The upper body of a waitress-shaped robot is a hollow skin round a steel mast that carries all loads; 60 a year are needed, smooth and painted white. With the mast's axis at the waist as datum, it stands on a skirt top of about 230 × 205 mm, where four M5 bolts at 14 mm to each side and 34 mm front and back hold it, two 5 mm pins at (38, 34) and (−38, −34) locate it, and the 40 mm square mast passes, with an 84 × 40 mm plate already welded on its top; a shoulder bar 40 mm deep and 25 mm high crosses at 274.5 mm height and is pushed in from the side. At 336 mm height an 89 mm neck spigot enters from above, and at the back an emergency stop, 72 mm across its base plate, needs a sunk flat seat 70 mm behind the axis at 210 mm height; three M4 screws on a 30 mm radius hold it, and its contacts need a passage 42 mm across.

A closed, curved skin in one piece, at 60 a year, suits rotational moulding: one simple mould and no core. The material is nylon with a 3 mm wall, which is enough because the mast carries the loads, and it takes paint better than polyethylene.

The piece is moulded shut, and its openings are then routed and drilled in a jig, so the holes that meet the frame don't depend on the moulding's shrinkage. At the waist there is a 90 × 46 mm opening, which clears the mast's top plate by 3 mm all round as the torso is lowered over it, with 6.6 mm bolt holes that leave the locating to the two pins. The bar's windows are 46 × 31 mm, 3 mm clear all round, and the collar is 90 mm for the neck.

The dish for the stop button is moulded in. Its flank flares by 25 degrees and its rim is rounded by 6 mm, so that it leaves the mould and a hand finds its way in. The body swells from a waist of 219 mm to 280 mm at the bust.

The model, in CadQuery:

```python
"""Torso. The mast's axis at the waist, the datum, lies at (0, -20, 850); z is up and the front faces -y."""

import math
import cadquery as cq

SPINE_Y = -20
WAIST_Z = 850
COLLAR_Z = 1186
SHELL_EDGE = 6
TORSO = [(840, 115, 58, -141, 2.2), (892, 109.5, 47, -139, 2.2), (950, 115, 53, -143, 2.25), (994, 128, 66, -149, 2.32), (1014, 134, 72, -160, 2.36), (1042, 140, 77, -164, 2.4), (1085, 135.5, 77, -149, 2.4),
         (1110, 131.5, 74, -133.5, 2.4), (1135, 126, 67, -115, 2.35), (1153, 116, 57, -99, 2.3), (1165, 96, 48, -88, 2.15), (1175, 71, 40, -80, 2), (1186, 54, 34, -74, 2), (1200, 42, 27, -67, 2)]
SHELL_WALL = 3
WAIST_OPENING = (90, 46, 6)
WAIST_SCREWS = (28, 68)
WAIST_PIN_X = 38
COLLAR_HOLE = 90
DISH_Y = 50
DISH_Z = 1060
DISH_R = 41
DISH_FLARE = 25
DISH_OPENING = 44
STOP_SCREW_R = 30
BAR_Z = 1112
BAR_H = 25
BAR_W = 40
BAR_END = 208
BAR_WINDOW = (BAR_W + 6, BAR_H + 6, 5)
SIDES = (1, -1)
CLEAR = {3: 3.4, 4: 4.5, 5: 5.5, 6: 6.6, 8: 9}
RIVET_HOLE = {4: 6, 5: 7}

WAIST_PINS = [(s * WAIST_PIN_X, s * WAIST_SCREWS[1] / 2) for s in SIDES]
DISH = cq.Plane(origin=(0, DISH_Y, DISH_Z), xDir=(-1, 0, 0), normal=(0, 1, 0))


def steps(first, last, count):
    return [first + (last - first) * k / (count - 1) for k in range(count)]


def row_at(rows, z):
    """The row at z, on a curve through the given rows that never overshoots them."""
    k = min(max(sum(r[0] <= z for r in rows) - 1, 0), len(rows) - 2)
    step = rows[k + 1][0] - rows[k][0]
    t = (z - rows[k][0]) / step
    rate = lambda i, c: (rows[i + 1][c] - rows[i][c]) / (rows[i + 1][0] - rows[i][0])

    def slope(i, c):
        p, q = rate(max(i - 1, 0), c), rate(min(i, len(rows) - 2), c)
        return 2 * p * q / (p + q) if p * q > 0 else 0

    return [(1 + 2 * t) * (1 - t) ** 2 * rows[k][c] + t * (1 - t) ** 2 * step * slope(k, c) + t * t * (3 - 2 * t) * rows[k + 1][c] + t * t * (t - 1) * step * slope(k + 1, c)
            for c in range(1, len(rows[0]))]


def on_skin(rows, z, angle):
    """A point of the skin at a height and at an angle from the front."""
    half, back, front, n = row_at(rows, z)
    s, c = math.sin(math.radians(angle)), math.cos(math.radians(angle))
    r = (abs(s) ** n + abs(c) ** n) ** (-1 / n)
    return cq.Vector(half * r * s, (back + front - (back - front) * r * c) / 2, z)


def skin_normal(rows, z, angle):
    return (on_skin(rows, z, angle + 1) - on_skin(rows, z, angle - 1)).cross(on_skin(rows, z + 1, angle) - on_skin(rows, z - 1, angle)).normalized()


def hull(rows, heights, out=0, points=32):
    """A smooth solid lofted through the rows at these heights, grown or shrunk by out."""
    def level(z, angle):
        start = z
        for _ in range(4):
            start = z - out * skin_normal(rows, start, angle).z
        p = on_skin(rows, start, angle) + skin_normal(rows, start, angle) * out
        return cq.Vector(p.x, p.y, z)

    def section(z):
        return cq.Edge.makeSpline([level(z, 180 + 360 * k / points) for k in range(points)], periodic=True, parameters=list(range(points + 1)))

    return cq.Workplane(obj=cq.Solid.makeLoft([cq.Wire.assembleEdges([section(z)]) for z in heights]))


def sunk(body, tool, radius):
    """The body with a well in it whose rim is rounded."""
    return body.cut(tool).faces("%CONE").edges("not (%CIRCLE or %LINE)").fillet(radius)


def torso_heights(first, last, over_shoulders):
    return steps(first, 1140, round((1140 - first) / 18) + 1) + steps(1140, last, over_shoulders)[1:]


def dish(wall=0):
    """The tool for the dish that the stop button stands in."""
    r, flare = DISH_R + wall * math.tan(math.radians(45 - DISH_FLARE / 2)), math.tan(math.radians(DISH_FLARE))
    return (
        cq.Workplane("XY", origin=(0, DISH_Y, DISH_Z))
        .polyline([(0, -wall), (-r, -wall), (-r - 50 * flare, 50 - wall), (0, 50 - wall)])
        .close()
        .revolve(360, (0, 0, 0), (0, 1, 0))
        .faces("<Y").edges("%CIRCLE").fillet(3 + wall)
    )


def torso_body(wall=0):
    body = hull(TORSO, torso_heights(WAIST_Z + wall, COLLAR_Z - wall, 10), -wall)
    return sunk(body.faces("<Z").edges().fillet(SHELL_WALL + 1 - wall), dish(wall), SHELL_EDGE - wall)


# The opening for the mast, four screw holes, and two holes for the pins that locate the torso and the skirt.
waist = cq.Workplane("XY", origin=(0, SPINE_Y, WAIST_Z))
mast_opening = waist.box(*WAIST_OPENING[:2], 20).edges("|Z").fillet(WAIST_OPENING[2])
waist_screws = waist.rarray(*WAIST_SCREWS, 2, 2).circle(CLEAR[6] / 2).extrude(10, both=True)
waist_pins = (
    cq.Workplane("XY", origin=(0, SPINE_Y, WAIST_Z))
    .pushPoints(WAIST_PINS)
    .circle(CLEAR[5] / 2)
    .extrude(10, both=True)
)

collar = cq.Workplane("XY", origin=(0, SPINE_Y, COLLAR_Z)).circle(COLLAR_HOLE / 2).extrude(10, both=True)

bar_window = (
    cq.Workplane("YZ", origin=(0, SPINE_Y, BAR_Z + BAR_H / 2))
    .box(*BAR_WINDOW[:2], 2 * BAR_END)
    .edges("|X").fillet(BAR_WINDOW[2])
)

stop_opening = cq.Workplane(DISH).circle(DISH_OPENING / 2).extrude(5, both=True)
stop_screws = (
    cq.Workplane(DISH)
    .polarArray(STOP_SCREW_R, 90, 360, 3)
    .circle(RIVET_HOLE[4] / 2)
    .extrude(5, both=True)
)

result = (
    torso_body()
    .cut(torso_body(SHELL_WALL))
    .cut(mast_opening)
    .cut(waist_screws)
    .cut(waist_pins)
    .cut(collar)
    .cut(bar_window)
    .cut(stop_opening)
    .cut(stop_screws)
)
```
